Design the wheel-side half of a gearcase for a robot vacuum's swinging drive arm. Origin: axle centre on the split plane; u forward, v up, w towards the wheel.

The other half meets it at w 0, with 1.8 mm pilot holes at (-18, -3), (49, 30) and (52, -2.8). Inside run:
- final gear, 26.2 mm diameter, on a 4 mm axle whose collar ends at w 8.9;
- worm wheel, 20.4 mm, at u 16.8, with a pinion to w 8.9, on a 3 mm pin ending at w 13;
- worm, 9.2 mm, along u at v 13.6.

The motor's axis continues the worm's. Its can is 24.2 mm, 18.3 across flats, from u 29.3 to 54.1, with an 8 mm nose.

The axle runs in 4 x 8 x 4 mm bushes; the other is centred at w -7.2. The arm swings on a 3 mm pin at (45, -11), beside a wall at w 12.4. The wheel starts at w 18.5 and carries up to 15 N at w 26. Grease stays in, dust out. 50,000 a year.

The walls follow the gears with about 0.7 mm of air, which keeps the arm small and the grease near the teeth. They are 1.6 mm thick, in injection-moulded ABS, and the half is 10.75 mm deep.

The wheel overhangs, so the bush carries 15 × (26 + 7.2) / 18.3 = 27 N. The seat's mouth is wider and only its last 2.7 mm grip the bush; on 8 × 2.7 mm that is 1.25 MPa, still little for ABS. The bush goes in from inside, into a boss that stands outward to w 14.55, still 4 mm short of the wheel. A 1.4 mm lip stops it, and the axle passes through a 4.6 mm hole.

The gear's pin ends in a blind hole, so it cannot walk out towards the wheel. The swing pin gets a 12.1 mm boss, 0.3 mm from the wall beside it.

A cradle holds the motor by its can and flat, so it cannot turn. Lugs 2.4 mm thick take three screws. Every bore runs along w or lies open at the split, where the mould parts.

The part in build123d (millimetres):

```python
"""Right outer case."""

import math
from build123d import *

THIN = 1.6
DRAFT, FINE = 1, 0.6  # degrees: walls; deep ribs, bosses and wells
PLAY = 0.2  # between mouldings that slide or drop in
TIGHT, GRIP = 0.04, 2.9  # a press fit's interference; the length of a moulded seat without draft
CASE_W = 10.75
WORM_M = 0.6
WORM_D = 8
WORM_TEETH = 32
SPUR_M, PINION_TEETH, FINAL_TEETH = 0.7, 12, 36
LAY_U = SPUR_M * (PINION_TEETH + FINAL_TEETH) / 2
WORM_V = (WORM_M * WORM_TEETH + WORM_D) / 2
CASE_R = 15.5
CASE_TOP = 20.5
MOTOR_U = LAY_U + 12.5
PIVOT = (45, -11)
PIVOT_D = 3
CASE_SCREWS = ((-18, -3), (49, 30), (52, -2.8))
FLANGE_T = 2.4
BUSH = (4, 8, 4)
LAY_PIN = (3, 22)
LAY_PIN_W = -9
HOOD_X = (64, 92, 116)
MOTOR_280 = (24.2, 18.3, 30.8, 6, 3.5, 2, 10, 8, 2, 0, 0)


def rect(x0, x1, y0, y1, r=0):
    with BuildSketch() as sketch:
        with Locations(((x0 + x1) / 2, (y0 + y1) / 2)):
            RectangleRounded(abs(x1 - x0), abs(y1 - y0), r) if r else Rectangle(abs(x1 - x0), abs(y1 - y0))
    return sketch.face()


def disc(d, at=(0, 0)):
    with BuildSketch() as sketch:
        with Locations(tuple(at[:2])):
            Circle(d / 2)
    return sketch.face()


def polygon(*points):
    """A third number rounds that corner."""
    corners = [p[:2] for p in points]
    area = sum(a[0] * b[1] - a[1] * b[0] for a, b in zip(corners, corners[1:] + corners[:1]))
    with BuildSketch() as sketch:
        Polygon(*(corners if area > 0 else corners[::-1]), align=None)
        for x, y, r in (p for p in points if len(p) > 2):
            fillet(sketch.vertices().sort_by_distance((x, y, 0))[0], r)
    return sketch.face()


def hull(*circles, grow=0.0):
    """The outline stretched round circles (x, y, r), given anticlockwise."""
    on = lambda c, a: (c[0] + (c[2] + grow) * math.cos(a), c[1] + (c[2] + grow) * math.sin(a))
    pairs = list(zip(circles, circles[1:] + circles[:1]))
    normals = [math.atan2(b[1] - a[1], b[0] - a[0]) - math.acos((a[2] - b[2]) / math.dist(a[:2], b[:2])) for a, b in pairs]
    with BuildSketch() as sketch:
        with BuildLine():
            for (a, b), before, after in zip(pairs, normals[-1:] + normals, normals):
                ThreePointArc(on(a, before), on(a, before + (after - before) % math.tau / 2), on(a, after))
                Line(on(a, after), on(b, after))
        make_face()
    return upward(sketch.face())


def upward(face):
    return face if face.normal_at().Z > 0 else -face


def prism(outline, z0, z1, draft=DRAFT):
    """The outline at z0, extruded to z1 and narrowing by the draft."""
    with BuildPart() as body:
        if draft:
            narrow = outline.outer_wire().offset_2d(-abs(z1 - z0) * math.tan(math.radians(draft)), kind=Kind.INTERSECTION)
            loft([Pos(0, 0, z0) * outline, Pos(0, 0, z1) * Face(narrow)], ruled=True)
        else:
            extrude(Pos(0, 0, z0) * outline, z1 - z0, dir=(0, 0, 1))
    return body.solid()


def spun(*points):
    """A profile of (radius, z), revolved about z."""
    with BuildPart() as body:
        revolve(Plane.XZ * polygon(*points), Axis.Z)
    return body.solid()


def across(outline, x0, x1):
    """An outline in (y, z), extruded along x."""
    return Plane.YZ * prism(outline, min(x0, x1), max(x0, x1), 0)


def rod(at, d, z0, z1, draft=FINE):
    """Diameter d at z0, narrowing toward z1."""
    end = d / 2 - abs(z1 - z0) * math.tan(math.radians(draft))
    return Pos(at[0], at[1]) * spun((0, z0), (d / 2, z0), (end, z1), (0, z1))


def pad(outlines, z0, z1, draft=DRAFT, mode=Mode.ADD):
    add([prism(o, z0, z1, draft) for o in (outlines if isinstance(outlines, list) else [outlines])], mode=mode)


def pocket(outlines, z0, z1, draft=DRAFT):
    pad(outlines, z0, z1, draft, Mode.SUBTRACT)


def posts(places, d, z0, z1, draft=FINE):
    add([rod(at, d, z0, z1, draft) for at in places])


def holes(places, d, z0, z1, draft=0, lead=0.0):
    """Holes from z0 toward z1, with a lead-in chamfer at z0."""
    way, end = math.copysign(1, z1 - z0), d / 2 - abs(z1 - z0) * math.tan(math.radians(draft))
    mouth = [(d / 2 + lead, z0), (d / 2, z0 + way * lead)] if lead else [(d / 2, z0)]
    add([Pos(at[0], at[1]) * spun((0, z0), *mouth, (end, z1), (0, z1)) for at in places], mode=Mode.SUBTRACT)


def seats(places, d, z0, z1):
    """For a pin or bush that enters at z0: a wider mouth, a chamfer, then a parallel grip."""
    way, r = math.copysign(1, z1 - z0), d / 2
    grip = z1 - way * (GRIP - 0.2)
    add([Pos(at[0], at[1]) * spun((0, z0), (r + 0.35, z0), (r + 0.2, grip - way * 0.2), (r, grip), (r, z1), (0, z1)) for at in places], mode=Mode.SUBTRACT)


O = [(0, 0)]
PIVOT_BOSS = (HOOD_X[1] - HOOD_X[0]) / 2 - THIN - 0.3


def case_outline(t=0.0):
    return hull((0, 0, CASE_R), (LAY_U, 0, MOTOR_U - LAY_U), (MOTOR_U - 3.3, CASE_TOP - 3.3, 3.3), (0, CASE_TOP - CASE_R, CASE_R), grow=-t)


def cradle(grow, u0, u1):
    """The motor's can with its flats, on +z of the split."""
    with BuildSketch() as section:
        add(disc(MOTOR_280[0] + 2 * grow, (WORM_V, 0)))
        add(rect(-20, 50, 0, MOTOR_280[1] / 2 + grow), mode=Mode.INTERSECT)
    return across(section.face(), u0 - 1, u1 + 1) & prism(rect(u0, u1, -20, 50), 0, CASE_W + 1, FINE)


def case_half():
    """What both halves share. It lies on +z of the split."""
    can_end = MOTOR_U + MOTOR_280[2] - MOTOR_280[3]
    rear, top, low = CASE_SCREWS
    with BuildPart() as half:
        pad(case_outline(), 0, CASE_W)
        add(cradle(THIN, MOTOR_U - THIN, can_end + THIN))
        pad([hull((*rear, 3.2), (-11, -2, 6)), hull((43, 22, 4), (50, 22, 4), (*top, 3.2)), hull((22, -4, 6), (*PIVOT, 3.6), (*low, 3.2), (47, 3, 3))], 0, FLANGE_T)
        posts([PIVOT], PIVOT_D + 3.4, 0, PIVOT_BOSS)
        pocket(case_outline(THIN), 0, CASE_W - THIN)
        add([cradle(0, MOTOR_U - 0.1, can_end + 0.2), cradle(-0.4, can_end - 1, can_end + 5)], mode=Mode.SUBTRACT)
        add(across(disc(MOTOR_280[7] + 0.1, (WORM_V, 0)), MOTOR_U - 3, MOTOR_U + 1), mode=Mode.SUBTRACT)
    return half.part


seat = CASE_W - THIN
with BuildPart() as case:
    add(case_half())
    posts(O, BUSH[1] + 2 * THIN, seat, seat + BUSH[2] + 1.4)
    seats(O, BUSH[1] - TIGHT, seat, seat + BUSH[2])
    holes(O, BUSH[0] + 0.6, seat, 20)
    end = LAY_PIN_W + LAY_PIN[1] + PLAY  # the gear's pin is trapped between two blind holes
    posts([(LAY_U, 0)], LAY_PIN[0] + 3.2, seat, end + 1.4)
    seats([(LAY_U, 0)], LAY_PIN[0] + 0.05, seat, end)
    seats([PIVOT], PIVOT_D + 0.05, 0, PIVOT_BOSS)
    holes(CASE_SCREWS, 2.4, 0, FLANGE_T)

result = case.part
```
